Below the crank of a cryopump's cold head, a 6 mm steel pin hangs from the yoke and keeps it upright. Design the bush in which the pin slides. Heights are from the floor of its blind bore in the aluminium drive case.

- Case bore: 16 mm H7, 18 mm deep, opening upward into the crank chamber. An M4 tapped hole points at its axis at 13 mm.
- Pin: its tip moves between 2 and 22 mm, 72 times a minute. It must never leave the bush, and can stand slightly out of line with the bore.
- Yoke: its underside comes down to 34 mm.
- Side load: 20 N.
- The gas under the pin must escape freely.
- Dry helium, no grease, up to 70 °C, 8,000 hours.
- 300 a year.

The pin's tip rises to 22 mm, but the case bore is only 18 mm deep. The bush is therefore 31 mm long and stands 13 mm into the chamber. That keeps about 8 mm of pin guided at the top of the stroke and leaves 3 mm under the yoke at the bottom.

It is drawn in plain PEEK, which slides on steel without grease. At mid-stroke the pressure is 20 N / (6 × 19 mm) = 0.2 MPa.

Wear rules out plain PEEK. In 8,000 hours the pin makes 34.6 million double strokes of 40 mm, or 1,380 km. Plain PEEK loses roughly 10⁻⁵ mm³ per N·m when dry: 20 N × 1,380,000 m × 10⁻⁵ = 276 mm³, or 2.4 mm over 6 × 19 mm. The bush must instead be turned from bearing-grade PEEK, filled with carbon fibre, graphite and PTFE: at 5 × 10⁻⁷ it loses about 0.1 mm. These are typical rates in air; the rate in dry helium is still to be tested. Carbon fibre scores soft steel, so the pin must change too, from unhardened ISO 2338 to hardened ISO 8734.

The outside is 16.09 mm, for a press fit. The bore is turned to 6.3 mm and closes to about 6.2 mm inside the case. This play lets a pin slightly out of line run without binding.

The pin works like a piston in the blind bore: 28 mm² × 20 mm moves 0.57 cm³ of helium each way. A slot 2 mm wide, reaching 5 mm from the axis, runs the full length and lets it past.

A groove 14 mm across and 5 mm wide, centred at 13 mm, takes a set screw, so the pin can't draw the bush out.

The model, in CadQuery:

```python
"""Lower bush."""

import cadquery as cq

EDGE = 0.5
GUIDE_D = 6
GUIDE_L = 31
BUSH_VENT = 2
BUSH_D = 16
GUIDE_FLOOR = 64
BUSH_TIGHT = 0.09
GUIDE_BORE = 6.3
LOCK_UP = 51
LOCK_ROOT = 14
LOCK_W = 5

groove = (
    cq.Workplane("XY", origin=(0, 0, GUIDE_FLOOR - LOCK_UP - LOCK_W / 2))
    .circle(LOCK_ROOT)
    .circle(LOCK_ROOT / 2)
    .extrude(LOCK_W)
)

vent = cq.Workplane("XY").box(
    GUIDE_D / 2 + BUSH_VENT, BUSH_VENT, GUIDE_L, centered=(False, True, False)
)

result = (
    cq.Workplane("XY")
    .circle((BUSH_D + BUSH_TIGHT) / 2)
    .circle(GUIDE_BORE / 2)
    .extrude(GUIDE_L)
    .cut(groove)
    .faces("<Z")
    .edges(cq.selectors.RadiusNthSelector(-1))
    .chamfer(EDGE)
    .faces(">Z")
    .edges(cq.selectors.RadiusNthSelector(0))
    .chamfer(EDGE)
    .cut(vent)  # vents the room under the pin
)
```
